Three 0.8 mm cords that straighten a thumb reach the glove here, and this guide turns them into line. Around the thumb's axis the glove is a cylinder of 16.5 mm radius; the cords must leave parallel to the axis, 21 mm from it and 4 mm apart, but arrive 26° from above and 26° from one side, so that at 42 N they pull the guide's mouth up and sideways with 17 N each. The next guide, 16 mm wide and 23.5 mm high from the axis, starts 11 mm ahead of the mouth; the fabric is the only support, and ten are needed a year.

The cords try to lift the mouth off the cloth, so the stitching matters most. Each flank has three slanting 1 mm holes, the first only 1.5 mm behind the mouth, where the lift acts.

The sole is curved to 16.5 mm and lies flat on the glove. The guide is 16 mm wide to match the next one, and 10.7 mm long, which leaves a 0.3 mm gap. Its three bores are 1.5 mm, loose enough for the cords to slide. At the mouth they are rounded by 0.85 mm, because the cords bend there under load, and the top rises by 0.6 mm to 24.1 mm, which leaves 1.5 mm over the rounded bores.

Sintered PA12 makes it without tooling, with the bores upright.

The model, in CadQuery:

```python
"""Thumb entry guide. The thumb's cords lift its mouth, so it has three stitches a flank, the first right behind the mouth."""

import math
import cadquery as cq

CORD_BORE = 1.5
SEAM = 0.3
SEW_HOLE = 1

ridge = 16.5  # radius of the glove at the knuckle, and of the first guides' seat
width = 16  # of the guides
pitch = 4  # of the cords
back = 23.5  # top of the guides on the hand
entry = 11  # length of the first guide
arm = 21  # height of the cords
drop = -0.6
stitches = (0.14, 0.42, 0.85)  # where along its foot it is sewn to the glove

front = entry - SEAM
half, strands = width / 2, [k * pitch for k in (-1, 0, 1)]
low = math.sqrt(ridge ** 2 - (half - 0.9) ** 2)

body = (
    cq.Workplane("XZ")
    .polyline([(0, low), (front, low), (front, back), (0, back - drop)])
    .close()
    .extrude(half, both=True)
)
body = body.faces(">Z").edges("<Y or >Y").fillet(1)

seat = cq.Workplane("YZ", origin=(-1, 0, 0)).circle(ridge).extrude(front + 2)
bores = (
    cq.Workplane("YZ", origin=(-1, 0, 0))
    .pushPoints([(y, arm) for y in strands])
    .circle(CORD_BORE / 2)
    .extrude(front + 2)
)
body = body.cut(seat).cut(bores)

# rounded, for cords that arrive at a slant
body = body.faces("<X").edges().filter(lambda e: e.IsClosed()).fillet((pitch - CORD_BORE - 0.8) / 2)

for side in (1, -1):  # slant down through each flank, for the thread
    flank = cq.Plane(origin=(0, side * (half + 0.5), ridge + 0.9), xDir=(1, 0, 0), normal=(0, -side * 4, -2.3))
    holes = (
        cq.Workplane(flank)
        .pushPoints([(front * f, 0) for f in stitches])
        .circle(SEW_HOLE / 2)
        .extrude(math.hypot(4, 2.3))
    )
    body = body.cut(holes)

result = body
```
